Upper half of a robotic mower's sealed chassis. Datum: ground under the rear axle, x forward, y left, mm.

- Lower half: rim at z 140; sponge seal, 3.6 high, pressed to 2.4; 4.2 screws at (451, ±77), (352, ±129), (280, ±137), (150, ±161), (46, ±133), (−51, ±126), (−108, ±110).
- Handle unit: level seat z 249, screws (46, ±61), (136, ±60), lifting 200 N.
- Nose trim: screws (394, ±24), z 202.
- Height dial, 68 across, on a 10 mm spindle at (235, 0). Its 8 mm ball, at radius 20 under 19 N, must hold nine positions 37.5° apart.
- Keys at (−22, 0), (−22, ±30), (−52, ±30); lamps (−37, ±15); switch cut-out 19.4 × 13 at (−78, 32); flat key 15.2 × 3.4 at (−78, 0).
- Rain studs M4: (66, −98), (78, −97). Cable grommet, 16 mm: (95, 63.5). Drain socket: (80, 0), z 172.
- Boards, held from below by 2.9 screws: panel board, with switches 13 high, (−10, ±15), (−64, ±15), z 229.7; two bump sensor boards, (220, ±110.5), (232, ±110.5), z 193.6.
- Sun, rain, IPX4. 10,000 a year.

Sun and a complicated top surface point to moulded ASA, with 2.5 mm walls. The gate sits on the seat, where the handle unit hides it.

The wall's foot ends at z 142.4 and works as a tongue, so it presses the seal to 2.4 mm when the flange is screwed down. The flange stands outside the seal, and its 14 bosses take the screws from below, in blind holes, so none of them leaks.

The dial and the keys each lie in a well. Both wells drain outward, because water standing on a spindle or a switch would find its way in. The dial's well has a raised track with nine notches. Their flanks stand at 45°, so 19 N at 20 mm radius holds about 0.38 N m. A rib beside the track stops the dial's pointer at both ends.

The dish under the handle gives room for fingers and drains through a pipe moulded under its floor. The flat key has a closed pocket, so it needs no seal.

The model, in CadQuery:

```python
"""Deck."""

import math
import cadquery as cq

sharp_angle, wall_radius, rib_radius = 50, 1.2, 0.7
deck_wall = 2.5
rim_z = 140
rim_line = [(458, 0), (456, 50), (432, 86), (426, 124), (412, 136), (392, 136), (370, 116), (300, 122), (155, 150), (100, 148), (50, 122), (-42, 120), (-60, 104), (-116, 98), (-138, 60), (-140, 0)]
deck_lines = [
    [(447, 0, 163), (445, 49, 163), (426, 80, 168), (421, 118, 168), (409, 129, 168), (394, 129, 169), (368, 108, 176), (300, 113, 196), (157, 138, 215), (102, 136, 219),
     (52, 114, 226), (-40, 104, 230), (-58, 94, 229), (-106, 85, 217), (-123, 56, 216), (-125, 0, 216)],
    [(430, 0, 180), (427, 46, 181), (420, 58, 183), (412, 64, 185), (403, 69, 188), (392, 72, 190), (366, 78, 195), (300, 85, 213), (160, 87, 238), (102, 87, 239),
     (52, 87, 240), (-40, 86, 239), (-60, 85, 238), (-105, 80, 231), (-119, 55, 230), (-122, 0, 230)],
    [(425, 0, 200), (422, 43, 200), (416, 55, 201), (409, 59, 202), (400, 62, 203), (390, 65, 205), (365, 72, 209), (300, 80, 227), (160, 83, 254), (102, 83, 256),
     (52, 83, 257), (-40, 82, 255), (-60, 81, 254), (-103, 77, 249), (-115, 54, 248), (-118, 0, 248)]]
seat_z = 249  # the level part of the seat on which console and rear lid lie
seat_rear = [(-150, 238), (-55, seat_z)]
seat_front = [(158, seat_z), (245, 235), (320, 217), (365, 204), (425, 194), (480, 190)]
scales = [[(174, 89), (226, 88), (226, 108), (174, 117)], [(238, 88), (286, 87), (286, 99), (238, 107)], [(297, 88), (350, 82.5), (348, 89), (297, 98)]]
scale_height = 2
buttress = [[(60, 70, 215), (168, 70, 215), (120, 134, 215)], [(98, 70, 247), (148, 70, 247), (122, 90, 247)]]
dish = (38, 140, 46, 226)  # x from, x to, half width, floor
rain_studs = [(66, 98), (78, 97)]  # on the right side
rain_z = 237
rim_screws = [(451, 77), (352, 129), (280, 137), (150, 161), (46, 133), (-51, 126), (-108, 110)]
rim_seal_t = (3.6, 2.4)
panel_well = (-88, -2, 56, 243)  # x from, x to, half width, floor
keys = [(-22, -30), (-22, 0), (-22, 30), (-52, -30), (-52, 30)]  # three lawn sizes, home, start
lamps = [(-37, -15), (-37, 15)]
key_d, lamp_d, key_switch_h = 18, 6, 13  # holes under the keypad, and the switches that reach up to it
panel_drain = (-84, -32, 6, 5)  # where its floor starts, half width and slope
panel_screws = [(-10, 15), (-64, 15)]
key_slot = (-78, 4, 16, 14)
console_screws = [(46, 61), (136, 60)]
trim_screws, trim_pad_z = [(394, 24)], 202
dial_well, dial_drain = (82, 226), 5  # diameter and floor; half the width of its drain
stop_lead = (95, 63.5)
grommet_d = 16
bump_sensor = (250, 110.5, 192)
main_switch = (-78, 32)
switch_cut_out = (19.4, 13)
drain_at, drain_z = (80, 0), (163, 167, 172)  # the dish drains through the tub: end of its pipe, floor and mouth of the socket
disc_at = (235, 0)
dial_swing, dial_steps = 150, 8  # less than one turn from the lowest cut to the highest, in steps of 5
pointer_angle = 6
detent_r = 20
detent_track, notch_width = (5, 1.5), 6  # width and height
board_t = 1.6
hall_holes = (18, 30)


def both_sides(half):
    """A left half line and its mirror image as one closed line; the first and the last point lie in the middle."""
    return half + [(p[0], -p[1], *p[2:]) for p in half[1:-1]][::-1]


def inward(grid, wall):
    """Moves each point of a net of closed lines inward by wall, mitred. The first and last line stay in their level planes."""
    count = len(grid[0])
    middle = sum((p for line in grid for p in line), cq.Vector()) * (1 / (len(grid) * count))

    def normals(i, j):
        along = [(grid[i][(j + s) % count] - grid[i][j]) * s for s in (-1, 1)]
        across = [(grid[i + s][j] - grid[i][j]) * s for s in (-1, 1) if 0 <= i + s < len(grid)]
        return [a.cross(b).normalized() for a in along for b in across]

    sense = math.copysign(1, sum(n.dot(middle - p) for i, line in enumerate(grid) for j, p in enumerate(line) for n in normals(i, j)))
    moved = []
    for i, line in enumerate(grid):
        moved.append([])
        for j, p in enumerate(line):
            faces = normals(i, j)
            if i in (0, len(grid) - 1):
                faces = [cq.Vector(n.x, n.y, 0) for n in faces]
            shift = cq.Vector()
            for _ in range(14):
                shift = shift + sum((n * (wall * sense - n.dot(shift)) for n in faces), cq.Vector()) * (1 / len(faces))
            moved[-1].append(p + shift)
    return moved


def polygon(points):
    return cq.Wire.makePolygon(points, close=True)


def enclosed(faces):
    """The solid within these faces."""
    return cq.Solid.makeSolid(cq.Shell.makeShell(faces)).fix()


def loft_sides(wires, ruled=True):
    """The faces from wire to wire, without the ends."""
    return cq.Solid.makeLoft(wires, ruled).Faces()[:len(wires[0].Edges())]


def skin(lines, wall=0.0, blends=()):
    """A solid ruled from line to line, with its creases rounded over blends; with wall, the room inside it."""
    grid = [[cq.Vector(p) for p in line] for line in lines]
    if wall:
        grid = inward(grid, wall)
    strips, start = [], grid[0]
    for before, line, after, blend in zip(grid, grid[1:], grid[2:], [*blends, *[0] * len(grid)]):
        if not blend:
            strips.append([start, line])
            start = line
            continue
        reach = [min(blend, 0.45 * (a - p).Length, 0.45 * (b - p).Length) for a, p, b in zip(before, line, after)]
        low, high = ([p + (q - p).normalized() * r for p, q, r in zip(line, other, reach)] for other in (before, after))
        strips += [[start, low], [low, [(a + p * 2 + b) * 0.25 for a, p, b in zip(low, line, high)], high]]
        start = high
    strips.append([start, grid[-1]])
    faces = [cq.Face.makeFromWires(polygon(grid[k])) for k in (0, -1)]
    for strip in strips:
        faces += loft_sides([polygon(line) for line in strip], len(strip) == 2)
    return enclosed(faces)


def widened(line, by, z):
    """A closed line (anticlockwise) moved outward in plan, at height z."""
    out = []
    for a, p, b in zip([line[-1], *line], line, [*line[1:], line[0]]):
        u, v = (cq.Vector(q[1] - r[1], r[0] - q[0], 0).normalized() for q, r in ((p, a), (b, p)))
        way = (u + v) * (1 / (1 + u.dot(v)))
        out.append((p[0] + way.x * by, p[1] + way.y * by, z))
    return out


def pair(solid):
    return [solid, solid.mirror("XZ")]


def cuboid(x0, x1, y0, y1, z0, z1):
    return cq.Solid.makeBox(x1 - x0, y1 - y0, z1 - z0, cq.Vector(x0, y0, z0))


def pin(x, y, z0, z1, d, draft=0.6):
    """A round boss or core pin, d across at z0, tapering toward z1."""
    length = abs(z1 - z0)
    return cq.Solid.makeCone(d / 2, d / 2 - length * math.tan(math.radians(draft)), length, cq.Vector(x, y, z0), cq.Vector(0, 0, z1 - z0))


def faceted(low, high):
    """The solid between two polygons whose sides are parallel, edge for edge."""
    sides = [[a, b, d, c] for a, b, c, d in zip(low, [*low[1:], low[0]], high, [*high[1:], high[0]])]
    return enclosed([cq.Face.makeFromWires(polygon(outline)) for outline in (low, high, *sides)])


def prism(outline, z0, z1, draft=1.0, by=0.0):
    """A polygon (anticlockwise), widened by so much at z0, tapering toward z1."""
    less = abs(z1 - z0) * math.tan(math.radians(draft))
    return faceted(widened(outline, by, z0), widened(outline, by - less, z1))


def pad(x0, x1, y0, y1, z0, z1, radius=0.0, draft=1.0):
    """A rectangular pad or pocket with round corners, of these sizes at z0, tapering toward z1."""
    if not radius:
        return prism([(x0, y0), (x1, y0), (x1, y1), (x0, y1)], z0, z1, draft)
    base = cq.Plane(((x0 + x1) / 2, (y0 + y1) / 2, z0), (1, 0, 0), (0, 0, z1 - z0))
    outline = cq.Sketch().rect(x1 - x0, y1 - y0).vertices().fillet(radius)
    return cq.Workplane(base).placeSketch(outline).extrude(abs(z1 - z0), taper=draft).solids().val()


def turned(profile):
    """A profile of (radius, z) points, revolved about z."""
    return cq.Workplane("XZ").polyline(profile).close().revolve(360, (0, 0, 0), (0, 1, 0)).solids().val()


def creases(shape, z0=-1000.0, z1=1000.0, inside=True):
    """The sharp inside edges of a shape whose middles lie from z0 to z1; or else the sharp outside edges."""
    found = []
    for edge in shape.Edges():
        if edge.Length() <= 0.01:
            continue
        spot = edge.positionAt(0.5)
        if not z0 - 0.01 < spot.z < z1 + 0.01:
            continue
        faces = edge.ancestors(shape, "Face").Faces()
        if len(faces) != 2:
            continue
        a, b = (face.normalAt(spot).normalized() for face in faces)
        # a step out of one face and behind the other ends in the material only at an inside edge
        if math.degrees(a.getAngle(b)) > sharp_angle and shape.isInside(spot + (a - b) * 0.02) == inside:
            found.append(edge)
    return found


def distance(shape, spot):
    return shape.distance(cq.Vertex.makeVertex(spot.x, spot.y, spot.z))


def cove(room, edges, radius):
    """The bead that rounds the inside corner all round a room's ceiling, along these edges of it."""
    spots = [vertex.Center() for vertex in cq.Wire.assembleEdges(edges).Vertices()]
    for edge in edges:
        count = math.ceil(edge.Length() / 25)
        spots += [edge.positionAt(k / count) for k in range(1, count)]
    heart = room.Center()
    sections = []
    for spot in sorted(spots, key=lambda p: math.atan2(p.y - heart.y, p.x - heart.x)):
        normals = [face.normalAt(spot).normalized() for face in room.Faces() if distance(face, spot) < 0.01]
        up, out = (sum((n for n in normals if (n.z > 0.8) == ceiling), cq.Vector()).normalized() for ceiling in (True, False))
        centre, middle = spot - (up + out) * (radius / (1 + up.dot(out))), (up + out).normalized()
        start, end = (centre + way * (radius + 0.2) for way in (up, out))
        corner = spot + middle
        sections.append(cq.Wire.assembleEdges([
            cq.Edge.makeThreePointArc(start, centre + middle * radius, end), cq.Edge.makeLine(end, corner), cq.Edge.makeLine(corner, start)]))
    return enclosed([face for ends in zip(sections, [*sections[1:], sections[0]]) for face in loft_sides(ends)])


def polar(radius, angle, x=0.0, y=0.0):
    return x + radius * math.cos(math.radians(angle)), y + radius * math.sin(math.radians(angle))


def mirrored(spots):
    return [(x, side * y) for x, y in spots for side in (1, -1)]


def rim(by, z):
    return widened(both_sides(rim_line), by, z)


def rim_band(inner, outer, z0, z1, taper=0.1):
    """A band that follows the rim line, tapering from z0 to z1."""
    hole, whole = (faceted(rim(by, z0), rim(by + way * taper, z1)) for by, way in ((inner, 1), (outer, -1)))
    return whole.cut(hole)


def above_seat(lift=0.0):
    rear, front = ([(x, z + lift) for x, z in line] for line in (seat_rear, seat_front))
    outline = cq.Workplane("XZ", origin=(0, 200, 0)).spline(front)
    for x, z in [(seat_front[-1][0], 340), (seat_rear[0][0], 340), *rear]:
        outline = outline.lineTo(x, z)
    return outline.close().extrude(400).solids().val()


def deck_skin(wall, blend=0.0):
    lines = [rim(0.2, rim_z - 6), rim(-0.2, rim_z + 6), *[both_sides(line) for line in deck_lines]]
    return skin([*lines, widened(lines[-1], -2, 285)], wall, [0, blend])


def deck_body(wall):
    """The deck as one solid, with its scales, buttresses, dish and wells; with wall, the room inside it."""
    raised = deck_skin(wall - scale_height)
    pads = [raised.intersect(prism(outline, 185, 250, 2, 1.2 - wall * 0.8)) for outline in scales]
    fins = pair(skin(buttress, wall).moved(cq.Location((0, 0, -wall))))
    body = deck_skin(wall, wall).fuse(*(side for p in pads for side in pair(p))).fuse(*fins).cut(above_seat(-wall))
    x0, x1, half, floor = dish
    wells = [pad(x0 - wall, x1 + wall, -half - wall, half + wall, 252, floor - wall, 14 + wall, 12), pin(*disc_at, 252, dial_well[1] - wall, dial_well[0] + 2 * wall + 3, 3)]
    x0, x1, half, floor = panel_well
    wells.append(pad(x0 - wall, x1 + wall, -half - wall, half + wall, 252, floor - wall, 8 + wall, 5))
    if not wall:
        wells = [cq.Workplane(obj=well).faces("<Z").edges().fillet(wall_radius).val() for well in wells]
    x, y, half, slope = panel_drain  # both wells drain on to the outside of the deck
    wells.append(pad(-45, wall, -half - wall, half + wall, -wall, 12, 0, -8).moved(cq.Location((x, y, floor), (0, 1, 0), -slope)))
    wells.append(pad(30, 60, -dial_drain - wall, dial_drain + wall, dial_well[1] - wall, 236, 0, -8).moved(cq.Location((*disc_at, 0))))
    (x0, y0), (x1, y1) = rain_studs
    flats = [pad(x0 - 8.5 + wall, x1 + 8.5 - wall, -y0 - 8.5 + wall, -y1 + 8.5 - wall, 222, rain_z - wall, 8 - wall, 3)]
    flats += [pin(x, y, 192, trim_pad_z - wall, 17 - 2 * wall, 3) for x, y in mirrored(trim_screws)]
    return body.cut(*wells).fuse(*flats)


def key_pocket(wall):
    x, thick, wide, deep = key_slot
    top = panel_well[3]
    return pad(x - thick / 2 - wall, x + thick / 2 + wall, -wide / 2 - wall, wide / 2 + wall, top - 1 if wall else top + 1, top - deep - wall, wall, 0.6)


def deck_holes():
    """Everything that is cored from above."""
    panel_z = panel_well[3]
    holes = [pin(x, y, panel_z + 2, panel_z - 4, key_d, 1) for x, y in keys] + [pin(x, y, panel_z + 2, panel_z - 4, lamp_d, 1) for x, y in lamps]
    holes += [pin(x, y, seat_z + 1, seat_z - 4, 4.6) for x, y in mirrored(console_screws)] + [pin(x, y, trim_pad_z + 1, trim_pad_z - 4, 4.6) for x, y in mirrored(trim_screws)]
    holes += [pin(x, -y, rain_z + 1, rain_z - 4, 4.2) for x, y in rain_studs] + [pin(*stop_lead, seat_z + 1, seat_z - 4, grommet_d + 0.05)]
    holes += [pin(*disc_at, dial_well[1] + 1, dial_well[1] - 2.4, 13.3), pin(*disc_at, dial_well[1], dial_well[1] - 6, 10.4), key_pocket(0)]
    (x, y), (long, wide) = main_switch, switch_cut_out
    holes += [cuboid(x - wide / 2, x + wide / 2, y - long / 2, y + long / 2, panel_z - 4, panel_z + 1), pin(*drain_at, dish[3] + 1, drain_z[0] - 1, 9)]
    return holes


def dial_angles():
    """Where the dial's pointer and ball stand at each cutting height; at the middle one they point backward."""
    return [180 + dial_swing * (2 * k / dial_steps - 1) for k in range(dial_steps + 1)]


def dial_track():
    """The notched track of the detent and the rib that stops the pointer, on the floor of the dial's well."""
    (wide, high), floor, half = detent_track, dial_well[1], notch_width / 2
    track = turned([(detent_r - wide / 2, floor - 1), (detent_r + wide / 2, floor - 1), (detent_r + wide / 2 - 0.3, floor + high), (detent_r - wide / 2 + 0.3, floor + high)])
    notch = pad(detent_r - wide - 1, detent_r + wide + 1, -half, half, floor + high, floor, 0, 45)
    track = track.cut(*[notch.moved(cq.Location((0, 0, 0), (0, 0, 1), angle)) for angle in dial_angles()])
    reach = 180 - dial_swing - pointer_angle
    stop = turned([(35.6, floor - 1), (38.8, floor - 1), (38.6, floor + 6), (35.8, floor + 6)])
    stop = stop.intersect(prism([(0, 0), polar(60, -reach), polar(60, reach)], floor - 1, floor + 7, 0.5))
    return [solid.moved(cq.Location((*disc_at, 0))) for solid in (track, stop)]


def panel_board_z():
    """The board's upper face: its switches end just under the keypad."""
    return panel_well[3] - key_switch_h - 0.3


def deck_room():
    """The room in the deck, rounded where its seat meets the sides, the dish and the dial's well."""
    room, seat = deck_body(deck_wall).Solids()[0], above_seat(-deck_wall)
    plain = deck_skin(deck_wall).cut(seat).Solids()[0]

    def at_wells(spot):
        return abs(spot.y) < dish[2] + 5 and dish[0] - 5 < spot.x < disc_at[0] + dial_well[0]

    wells = [edge for edge in creases(room, dial_well[1], seat_z, False) if at_wells(edge.positionAt(0.5))]
    ceiling = [edge for edge in creases(plain, inside=False) if distance(seat, edge.positionAt(0.5)) < 0.01]
    return room.fillet(wall_radius, wells).cut(cove(plain, ceiling, 2))


def rib(a, b, z0, z1, thick=2.2, draft=0.7):
    """A straight rib from a to b, standing on z0."""
    angle = math.degrees(math.atan2(b[1] - a[1], b[0] - a[0]))
    return pad(0, math.dist(a, b), -thick / 2, thick / 2, z0, z1, 0, draft).moved(cq.Location((a[0], a[1], 0), (0, 0, 1), angle))


def group(solids):
    return cq.Workplane().add(solids)


flange_z = rim_z + 5
deck = cq.Workplane(obj=deck_body(0)).cut(cuboid(-200, 520, -200, 200, 100, rim_z + rim_seal_t[1]))  # the wall's foot is the tongue that presses the seal
deck = deck.union(prism(rim(0, 0), flange_z, flange_z + deck_wall, 3, 7))
deck = deck.union(rim_band(4.5, 7.25, flange_z + 0.5, rim_z, 0.05).intersect(prism(rim(0, 0), rim_z, flange_z + 1, 1, 7.1)))
deck = deck.newObject(creases(deck.val(), flange_z + deck_wall, flange_z + deck_wall)).fillet(wall_radius)
deck = deck.newObject(creases(deck.val(), flange_z, flange_z)).fillet(rib_radius)
deck = deck.union(group([pin(x, y, rim_z, rim_z + 18, 11.5, 3) for x, y in mirrored(rim_screws)]))
deck = deck.cut(group([deck_room()]))
deck = deck.cut(group([pin(x, y, rim_z, rim_z + 15.5, 3.4) for x, y in mirrored(rim_screws)]))

panel_z = panel_well[3] - deck_wall
deck = deck.union(group([pin(x, y, panel_z + 1, panel_board_z(), 6.5) for x, y in mirrored(panel_screws)]))
deck = deck.cut(group([pin(x, y, panel_board_z(), panel_z, 2.3) for x, y in mirrored(panel_screws)]))

deck = deck.union(group(dial_track()))
deck = deck.cut(group([rib(polar(35, angle, *disc_at), polar(40.5, angle, *disc_at), dial_well[1] + 1, dial_well[1] - 0.4, 1.3) for angle in dial_angles()]))  # a tick for each 5 of height
deck = deck.union(group([key_pocket(2), pin(*disc_at, dial_well[1] - 1, dial_well[1] - 4.5, 18, 2), pin(*drain_at, dish[3] - 1, drain_z[0], 13.6)]))

x, y, z = bump_sensor
feet = mirrored([(x - reach, y) for reach in hall_holes])
within = deck_body(deck_wall / 2)
deck = deck.union(group([pin(px, py, 235, z + board_t, 7, 0.5).intersect(within) for px, py in feet]))
deck = deck.cut(group([pin(px, py, z + board_t, z + 14, 2.3) for px, py in feet]))
deck = deck.cut(group(deck_holes()))

result = deck
```
